A robot's thin plastic covers are screwed down at their sides to four of these, 1200 a year. Each part is fixed to the face of an upright steel plate, 6 or 10 mm thick, by two M5 threads 18 mm apart. Taking that face and the cover's underside as datum, the threads lie 62.5 mm down, and the cover's M5 screw comes from above, 37 mm behind the face, on the far side of the plate. The plate's top edge is at least 38 mm below the cover. Someone leaning on the cover may put 250 N on one part. Indoor use, and the cover is taken off for service.

A bent angle reaches over the plate's edge to the screw. The load sets the thickness: 250 N at 38.5 mm from the middle of the leg gives 9.6 N m. On a section 32 wide and 3 thick that is 200 MPa, which S355 takes with room to spare.

The leg is 71.5 long with two 5.5 mm holes. The flange reaches 47 mm beyond the mounting face, so 10 mm are left past the cover's screw. The bend has an inside radius of 3, equal to the thickness. A 6.4 mm hole takes an M5 clinch nut, because a thread in 3 mm sheet would wear with repeated service. Laser cutting and one bend make the blank, and zinc plating protects it.

CAD program (CadQuery, mm):

```python
"""Shell bracket."""

import cadquery as cq

SIDES = (1, -1)  # left, right
CLINCH_D = 6.4
CLEAR = {3: 3.4, 4: 4.5, 5: 5.5, 6: 6.6, 8: 9, 10: 11, 16: 17.5}
STEP_Z = 224
WALL = 3.5
BRACKET_T, BRACKET_W, BRACKET_L, BRACKET_REACH, BRACKET_BOLT_Z, BRACKET_BOLTS = 3, 32, 47, 37, 158, 18


def angle_section(leg, reach, inward):
    """A sheet angle: the leg hangs from z = 0 on the face y = 0, and the flange lies under z = 0, over that face or away from it."""
    t = BRACKET_T
    heel, way = (-t, 1) if inward else (0, -1)
    return (
        cq.Workplane("YZ")
        .polyline([(heel, -leg), (heel, 0), (way * reach, 0), (way * reach, -t), (heel + way * t, -t), (heel + way * t, -leg)])
        .close()
        .extrude(BRACKET_W / 2, both=True)
        .edges(cq.selectors.NearestToPointSelector((0, heel, 0)))
        .fillet(2 * t)
        .edges(cq.selectors.NearestToPointSelector((0, heel + way * t, -t)))
        .fillet(t)
    )


SHELL_BRACKET_Z = STEP_Z - WALL
SHELL_BRACKET_LEG = SHELL_BRACKET_Z - BRACKET_BOLT_Z + 9

clinch_hole = cq.Workplane("XY").center(0, BRACKET_REACH).circle(CLINCH_D / 2).extrude(-2 * BRACKET_T)
bolt_holes = (
    cq.Workplane("XZ")
    .pushPoints([(s * BRACKET_BOLTS / 2, BRACKET_BOLT_Z - SHELL_BRACKET_Z) for s in SIDES])
    .circle(CLEAR[5] / 2)
    .extrude(2 * BRACKET_T)
)

result = angle_section(SHELL_BRACKET_LEG, BRACKET_L, True).cut(clinch_hole).cut(bolt_holes)
```
